In the foot drive of a toy robot the motor stands upright while all later shafts lie across the leg. This gear takes the drive round that corner with 3:1, and passes it on. Distances along its shaft are from the motor's axis, which crosses the shaft's axis at right angles.

- The motor's pinion has 8 teeth, module 0.5, 20°, shift +0.35. It covers radii from 4.2 to 8.7 mm.
- The next wheel has 26 teeth, module 0.5, shift −0.35, at 9 mm centres. It lies from 3.5 to 6.1 mm along the shaft. This gear must drive it with 10 teeth.
- The shaft is fixed, 2 mm steel. Supports stand at −4.15 and 7.1 mm.
- Nothing may reach beyond 7.35 mm radius at the crown's end.
- The stalled motor gives 2.2 N mm; running speed is 9,000 rpm at the motor.
- Light grease, indoor temperatures.
- The yearly need is 200,000.

Turning at 3,000 rpm on a plain steel shaft asks for a plastic that slides well, so the gear is moulded in acetal with a 2.15 mm bore. Both sets of teeth point along the mould's pull, so crown and pinion come out as one piece and cannot slip on each other.

The crown has 24 teeth for the 3:1. The mating pinion's involute starts at 1.88 mm radius, so inside 3 × 1.88 = 5.6 mm there is nothing for a crown tooth to roll on. Further out the flanks lean more and the tip narrows. The teeth therefore run only from 5.9 to 6.9 mm. At each end they have the shape of the rack that fits the pinion there. A rim 14 mm across and 1.35 mm thick backs them.

The 10-tooth pinion is 4 mm long and overlaps the 2.6 mm wheel on both sides. Stalled, it carries 6.6 N mm at 2.5 mm radius: 2.6 N, or about 7 MPa at the tooth root.

Between the two a 6.4 mm hub passes clear of the motor pinion's end.

The part in build123d (millimetres):

```python
"""Crown gear."""

import math
from build123d import *

PIN_DRAFT = 0.75
MODULE, SHIFT, BACKLASH = 0.5, 0.35, 0.06  # backlash comes off each tooth
MOTOR_TEETH = 8
CROWN_TEETH = 24
SMALL_TEETH = 10
SHAFT_BORE = 2.15
CROWN_D = 14
CROWN_BACK, CROWN_ROOT, CROWN_TOP, CROWN_HUB, CROWN_END = -4.1, -2.75, -1.75, 2.9, 6.9


def tan(degrees):
    return math.tan(math.radians(degrees))


def polar(at, r, degrees):
    return at[0] + r * math.cos(math.radians(degrees)), at[1] + r * math.sin(math.radians(degrees))


def post(at, tip, root, d, draft=PIN_DRAFT):
    """A round post or core pin along z: d across at its tip, thickening toward its root."""
    plane = Plane((at[0], at[1], tip), z_dir=(0, 0, root - tip))
    if not draft:
        return Solid.make_cylinder(d / 2, abs(root - tip), plane)
    return Solid.make_cone(d / 2, d / 2 + abs(root - tip) * tan(draft), abs(root - tip), plane)


def turned(profile, axis=Axis.Z):
    """A solid of revolution from (radius, place along the axis)."""
    spot = {(0, 0, 1): lambda r, s: (r, 0, s), (1, 0, 0): lambda r, s: (s, r, 0), (0, 1, 0): lambda r, s: (r, s, 0)}[tuple(axis.direction)]
    return Solid.revolve(Face(Wire.make_polygon([spot(*p) for p in profile])), 360, axis)


def flank(teeth, shift, r):
    """Half the angle that a 20 degree involute tooth takes at radius r."""
    involute = lambda angle: math.tan(angle) - angle
    base = MODULE * teeth / 2 * math.cos(math.radians(20))
    return (math.pi / 2 + 2 * shift * tan(20) - BACKLASH / MODULE) / teeth + involute(math.radians(20)) - involute(math.acos(min(base / r, 1)))


def gear(teeth, shift, z0, z1):
    pitch = MODULE * teeth / 2
    root, tip = pitch + MODULE * (shift - 1.25), pitch + MODULE * (shift + 0.9)
    start = max(root, pitch * math.cos(math.radians(20)))
    edges = []
    for k in range(teeth):
        spot = lambda r, side, tooth=k: (*polar((0, 0), r, 360 * tooth / teeth + side * math.degrees(flank(teeth, shift, r))), z0)
        for side in (-1, 1):
            edges.append(Edge.make_three_point_arc(*[spot(r, side) for r in (start, (start + tip) / 2, tip)]))
            edges += [Edge.make_line(spot(root, side), spot(start, side))] if start > root else []
        edges += [Edge.make_line(spot(tip, -1), spot(tip, 1)), Edge.make_line(spot(root, 1), spot(root, -1, k + 1))]
    return Solid.extrude(Face(Wire(edges)), (0, 0, z1 - z0))


def crown_tooth():
    """At each end it is the rack that rolls on the motor's pinion there; straight lines join the two ends."""
    ends, ratio = [], CROWN_TEETH / MOTOR_TEETH
    for r in (MODULE * CROWN_TEETH / 2 - 0.1, MODULE * CROWN_TEETH / 2 + 0.9):
        rolling = r / ratio
        slope = math.tan(math.acos(MODULE * MOTOR_TEETH / 2 * math.cos(math.radians(20)) / rolling))
        half = lambda z: math.pi * r / CROWN_TEETH - rolling * flank(MOTOR_TEETH, SHIFT, rolling) - BACKLASH + (-z - rolling) * slope
        ends.append(Wire.make_polygon([(r, side * half(z), z) for side, z in ((-1, CROWN_ROOT), (1, CROWN_ROOT), (1, CROWN_TOP), (-1, CROWN_TOP))]))
    return Solid.make_loft(ends, True)


def bore(z0, z1, d, blind=False):
    """A hole with a lead-in at each open end."""
    end = [(d / 2, z1)] if blind else [(d / 2, z1 - 0.3), (d / 2 + 0.15, z1)]
    return turned([(0, z0), (d / 2 + 0.15, z0), (d / 2, z0 + 0.3), *end, (0, z1)])


with BuildPart() as crown:
    add(post((0, 0), CROWN_BACK, CROWN_ROOT, CROWN_D, 0))
    add([Rot(0, 0, 360 * k / CROWN_TEETH) * crown_tooth() for k in range(CROWN_TEETH)])
    add([post((0, 0), CROWN_HUB, CROWN_ROOT, MODULE * (SMALL_TEETH + 2.8)), gear(SMALL_TEETH, SHIFT, CROWN_HUB, CROWN_END)])
    add(bore(CROWN_BACK, CROWN_END, SHAFT_BORE), mode=Mode.SUBTRACT)

result = crown.part
```
